This plate joins a robot joint's motor housing to its gear and closes the brake. 1,500 a year. Heights run forward from the housing's face.

- Housing: 56 mm spigot, 2.5 long; four M2.5 cap screws on a 60.5 circle from 22.5°; two 2 mm dowels, fixed here, on a 61 circle at 67.5° and 250°.
- Gear rim at 8: 70 outside, 48 bore, 2.15 deep; its neck narrows to 33.6 inside. Eight M3 screws on a 64 circle from 0° pull on this plate, up to 3.9 kN each.
- Bearing 20 x 27 x 4 from 11.2, held from behind by an M28 x 0.5 nut; 90 N thrust.
- Seal 22 x 28 x 4, ending at 20.2.
- Brake body, 50 across, seats at 4.54 through a shim, 0.46 thick as drawn and picked to set the air gap, so its own face is at 4.08; four M2.5 screws on a 43.6 circle from 0° hold it. A 38 mm disc rubs at 7.6. Two armature ears, 6 wide, reach radius 23.5 at 60° and 240°, on pins ending at 7.1.
- Gear grease must not reach the disc.

One piece has to be flange, bearing seat and brake face, so I choose C45, turned from a sawn slug, then milled, drilled and tapped. It is zinc plated and yellow passivated, with seats and friction face masked.

The flange is 8 mm thick, which gives the M3 threads their full depth. A nose 32 mm across reaches into the gear's neck with about 0.8 mm clear and leaves 2 mm of wall round the seal. Ahead of the friction face a 2 mm web carries the nose.

The brake's threads are blind: 0.5 mm of steel remains beyond the drill point, so no grease comes through these holes to the disc. Pockets 6.8 mm wide and 2.9 deep give room to the armature's ears and to the pins that guide them. The housing screws' heads sink 2.8 mm, below the gear rim. The dowel holes keep 1.5 mm of steel to the spigot's bore, and the dowels are bonded in so that this bore stays round.

The part in build123d (millimetres):

```python
"""Front plate. Its z = 0 is the housing's face; names that end in _AT are heights above the joint's rear face, 33 mm behind that."""

import math
from build123d import *

SLIP = 0.02
EDGE, LEAD_IN, BEVEL = (chamfer, 0.2), (chamfer, 0.3), (chamfer, 0.5)
M1_6, M2, M2_5, M3 = 1.6, 2, 2.5, 3
PITCH = {M1_6: 0.35, M2: 0.4, M2_5: 0.45, M3: 0.5}
CLEAR = {M1_6: 1.8, M2: 2.2, M2_5: 2.7, M3: 3.5}
CAP_SINK_D, CAP_SINK = 4.8, 2.8  # counterbore for an ISO 4762 M2.5
FINE = 0.5
FLEX_AT = 41
FLEX_PILOT_D = 48
RING_D = 70
MOUNT_CIRCLE, MOUNT_HOLES, THREAD_DEPTH = 64, 8, 8
FRONT_T = THREAD_DEPTH
FRONT_AT = FLEX_AT - FRONT_T
FRICTION_AT, WEB_T = 40.6, 2
NOSE_D, NOSE_END_AT = 32, 53.2
FRONT_BEARING, FRONT_BEARING_AT = (20, 27, 4), 44.2  # 6704, clamped on both rings
SHAFT_SEAL = (22, 28, 4)
SHAFT_SEAL_AT = NOSE_END_AT - SHAFT_SEAL[2]
NUT_D = 28
NUT_BORE = 25
NUT_THREAD_END_AT, NUT_ROOM_END_AT = 43.2, 44  # the plate's thread and its run-out
JOIN_CIRCLE, JOIN_SCREWS, JOIN_ANGLE = 60.5, 4, 22.5
JOIN_DOWEL_CIRCLE, JOIN_DOWEL_DEPTH, JOIN_DOWEL_SEAT = 61, 4, 2.02  # the guide dowels are bonded in, so the pilot beside them stays round
JOIN_DOWEL_ANGLES = (67.5, 250)  # they fit one way, and guide from 2 before the magnets enter the stator
SPIGOT_D = 56
SPIGOT = 2.5
DISC_T = 1.8
ARMATURE_T = 1.52
AIR_GAP = 0.2
BRAKE_ROOM_D = 39.2
DISC_AT = FRICTION_AT - DISC_T
ARMATURE_AT = DISC_AT - ARMATURE_T
POLE_AT = ARMATURE_AT - AIR_GAP
BRAKE_D = 50
BRAKE_CIRCLE = 43.6
BRAKE_SCREWS = 4
BRAKE_THREAD = 3.3
SHIM_T = 0.46
GUIDE_CIRCLE = 41
GUIDE_ANGLE = 60
GUIDE_ROOM_W = 6.8
GUIDE_ROOM = 2.9


def above(datum, contour):
    """A contour of heights, measured from a piece's own datum."""
    return [(d, height - datum, *edge) for d, height, *edge in contour]


FRONT_SHOULDER_AT = FRONT_BEARING_AT + FRONT_BEARING[2]
FRONT_OUTSIDE = above(FRONT_AT, [
    (RING_D, FRONT_AT, LEAD_IN), (RING_D, FLEX_AT, LEAD_IN), (FLEX_PILOT_D - SLIP, FLEX_AT),
    (FLEX_PILOT_D - SLIP, FRICTION_AT + WEB_T, LEAD_IN), (NOSE_D, FRICTION_AT + WEB_T, (fillet, 0.8)), (NOSE_D, NOSE_END_AT, BEVEL)])
FRONT_INSIDE = above(FRONT_AT, [
    (SPIGOT_D, FRONT_AT, LEAD_IN), (SPIGOT_D, FRONT_AT + SPIGOT + 0.2), (BRAKE_D, FRONT_AT + SPIGOT + 0.2, LEAD_IN),
    (BRAKE_D, POLE_AT + SHIM_T), (BRAKE_ROOM_D, POLE_AT + SHIM_T, LEAD_IN), (BRAKE_ROOM_D, FRICTION_AT),
    (NUT_D, FRICTION_AT, EDGE), (NUT_D, NUT_THREAD_END_AT), (NUT_D - FINE, NUT_THREAD_END_AT), (NUT_D - FINE, NUT_ROOM_END_AT),
    (FRONT_BEARING[1], NUT_ROOM_END_AT + FINE), (FRONT_BEARING[1], FRONT_SHOULDER_AT), (NUT_BORE, FRONT_SHOULDER_AT), (NUT_BORE, SHAFT_SEAL_AT),
    (SHAFT_SEAL[1], SHAFT_SEAL_AT), (SHAFT_SEAL[1], NOSE_END_AT, LEAD_IN)])


def polar(radius, angle, across=0):
    """x and y of a point on a ray, or to the left of it."""
    c, s = math.cos(math.radians(angle)), math.sin(math.radians(angle))
    return radius * c - across * s, radius * s + across * c


def circle_of(d, count, start=0):
    return [polar(d / 2, start + k * 360 / count) for k in range(count)]


MOUNT_SPOTS = circle_of(MOUNT_CIRCLE, MOUNT_HOLES)
JOIN_SPOTS = circle_of(JOIN_CIRCLE, JOIN_SCREWS, JOIN_ANGLE)
JOIN_DOWEL_SPOTS = [polar(JOIN_DOWEL_CIRCLE / 2, angle) for angle in JOIN_DOWEL_ANGLES]
BRAKE_SPOTS = circle_of(BRAKE_CIRCLE, BRAKE_SCREWS)
GUIDE_SPOTS = circle_of(GUIDE_CIRCLE, 2, GUIDE_ANGLE)


def half_section(outside, inside):
    """The sketch that is revolved about Z."""
    corners = [*outside, *reversed(inside)]
    with BuildSketch(Plane.XZ) as section:
        Polygon(*[(d / 2, z) for d, z, *_ in corners], align=None)
        for d, z, *edge in corners:
            for shape_it, size in edge:
                shape_it(section.vertices().sort_by_distance((d / 2, z, 0))[0], size)
    return section.sketch


def guide_ears(width, z=0):
    """An ear from the armature's ring out round each guide pin, or the room for it."""
    with BuildSketch(Plane.XY.offset(z)) as ears:
        with PolarLocations((GUIDE_CIRCLE - width / 2) / 2, len(GUIDE_SPOTS), GUIDE_ANGLE):
            SlotCenterToCenter(width / 2, width)
    return ears.sketch


def tap_drill_depth(size, depth):
    return depth + 2 * PITCH[size]


def tapped_hole(size, depth):
    """A blind thread over its tap drill's hole, downward from z = 0."""
    core, floor = size - PITCH[size], tap_drill_depth(size, depth)
    point = floor + core / 2 / math.tan(math.radians(70))
    with BuildPart() as hole:
        revolve(half_section([(0, -point), (core, -floor), (core, -depth), (size, -depth), (size, 0)], [(0, 0)]), Axis.Z)
    return hole.part


def on_face(spots, z, from_below=False):
    return [Location((x, y, z), (180 * from_below, 0, 0)) for x, y in spots]


with BuildPart() as plate:
    revolve(half_section(FRONT_OUTSIDE, FRONT_INSIDE), Axis.Z)
    with Locations(*MOUNT_SPOTS):
        Hole(M3 / 2)
    with Locations(*on_face(BRAKE_SPOTS, POLE_AT + SHIM_T - FRONT_AT, from_below=True)):
        add(tapped_hole(M2_5, BRAKE_THREAD), mode=Mode.SUBTRACT)
    extrude(guide_ears(GUIDE_ROOM_W, POLE_AT + SHIM_T - FRONT_AT), GUIDE_ROOM, mode=Mode.SUBTRACT)
    with Locations(*on_face(JOIN_SPOTS, FRONT_T)):
        CounterBoreHole(CLEAR[M2_5] / 2, CAP_SINK_D / 2, CAP_SINK)
    with Locations(*on_face(JOIN_DOWEL_SPOTS, 0, from_below=True)):
        Hole(JOIN_DOWEL_SEAT / 2, JOIN_DOWEL_DEPTH + 1)

result = plate.part
```
